Two small motion sensors go with each of our force-feedback gloves, one strapped to the wrist and one to the upper arm. Design the case that holds the sensor's board and sits on the strap; 80 a year.

The strap is 25 mm webbing, 1 mm thick. The case must not slide along it, since a shift spoils the calibration. The board is 29.6 × 26 × 1 mm. Measured from its centre, with x along the limb, it has holes for 1.7 mm screws at (0, 9.5) and (−3, −9.5). The screws come down through the cover and end 4.4 mm below the board's underside. The board's plug stands 3.5 mm above it, and a lead of 2.4 mm leaves along +x, tied inside the wall. It is worn against sleeves and skin, and may fall 1 m.

The strap has to pass under the board, so the floor is a sandwich: 1 mm of plastic, a tunnel 26.4 × 1.8 mm, and 1.4 mm above it. A closed tunnel like that suits powder printing, and at 80 a year PA12 needs no tool.

Friction in the tunnel won't hold the calibration. An ear on each side has a slot 19 mm long, through which the webbing is whip-stitched.

The case is 34 × 37 mm and 12.4 mm high, with 1.6 mm walls and rounded corners. Two 5 mm bosses lift the board to 7.8 mm above the base. That gives the screws their 4.4 mm of depth and still keeps their points 0.6 mm above the tunnel, off the webbing. The pilots are drilled. The lead lies in a notch open at the top, 2.8 mm wide, so it drops in with its plug already fitted, and its tie bears on the inside of the wall. The drop is to be tested.

CAD program (build123d, mm):

```python
"""Tracker case."""

from build123d import *

X = Vector(1, 0, 0)
Z = Vector(0, 0, 1)
CUT = Mode.SUBTRACT
PILOT = 1.35
PLAY = 0.2
LEAD_D = 2.4
STRAP_W = 25
CASE_L = 34
CASE_W = 37
CASE_H = 12.4
CASE_WALL = 1.6
CASE_FLOOR = 4.2
TUNNEL_Z, TUNNEL_H, EAR_W, EAR_L, EAR_T = 1, 1.8, 7, 28, 2.8
TRACKER_BOARD_Z = 7.8
TRACKER_SCREWS = [(0, 9.5), (-3, -9.5)]
TRACKER_EXIT = Pos(CASE_L / 2 - CASE_WALL, 0, 11)  # where the lead passes the wall


def hole(at, along, d, depth, **more):
    return dict(at=list(Vector(at)), along=list(Vector(along)), d=d, depth=depth, **more)


def rod(at, along, d, length):
    return Solid.make_cylinder(d / 2, length, Plane(at, z_dir=along))


def drilled(holes):
    """What drill, reamer, tap and countersink take out."""
    solids = [rod(h["at"], h["along"], h.get("ream", h.get("tap", h["d"])), h["depth"]) for h in holes]
    for h in (h for h in holes if "countersink" in h):
        solids.append(Solid.make_cone(h["countersink"] / 2, 0, h["countersink"] / 2, Plane(h["at"], z_dir=h["along"])))
    return solids


def pilot(at, along, engaged):
    return hole(at, along, PILOT, engaged + 0.6)


def block(x0, x1, y0, y1, z0, z1):
    return Solid.make_box(x1 - x0, y1 - y0, z1 - z0, Plane((x0, y0, z0)))


TRACKER_HOLES = [pilot((x, y, TRACKER_BOARD_Z), -Z, TRACKER_BOARD_Z - TUNNEL_Z - TUNNEL_H) for x, y in TRACKER_SCREWS]

with BuildPart() as case:
    with BuildSketch():
        RectangleRounded(CASE_L, CASE_W, 3)
    extrude(amount=CASE_H)
    # Slotted ears over the band
    with BuildSketch(Plane.XY.offset(TUNNEL_Z + TUNNEL_H)) as ears:
        for way in (1, -1):
            Polygon(*[(x, way * y) for x, y in ((EAR_L / 2 + 1, CASE_W / 2 - 1), (EAR_L / 2 - 2, CASE_W / 2 + EAR_W), (2 - EAR_L / 2, CASE_W / 2 + EAR_W), (-EAR_L / 2 - 1, CASE_W / 2 - 1))][::way], align=None)
        fillet([v for v in ears.vertices() if abs(v.Y) > CASE_W / 2], 2.5)
        with GridLocations(1, CASE_W + 5, 1, 2):
            SlotOverall(EAR_L - 9, 3.2, mode=CUT)
    extrude(amount=EAR_T)
    with BuildSketch(Plane.XY.offset(CASE_FLOOR)):
        RectangleRounded(CASE_L - 2 * CASE_WALL, CASE_W - 2 * CASE_WALL, 1.4)
    extrude(amount=CASE_H, mode=CUT)
    # Tunnel for the band, bosses for the board
    add(block(-STRAP_W / 2 - 0.7, STRAP_W / 2 + 0.7, -CASE_W, CASE_W, TUNNEL_Z, TUNNEL_Z + TUNNEL_H), mode=CUT)
    add([rod((x, y, CASE_FLOOR), Z, 5, TRACKER_BOARD_Z - CASE_FLOOR) for x, y in TRACKER_SCREWS])
    # The lead lies in a notch of the wall, with a tie behind it
    add([TRACKER_EXIT * rod((-1, 0, 0), X, LEAD_D + 2 * PLAY, 4), TRACKER_EXIT * block(-1, 3, -LEAD_D / 2 - PLAY, LEAD_D / 2 + PLAY, 0, CASE_H)], mode=CUT)
    add(drilled(TRACKER_HOLES), mode=CUT)

result = case.part
```
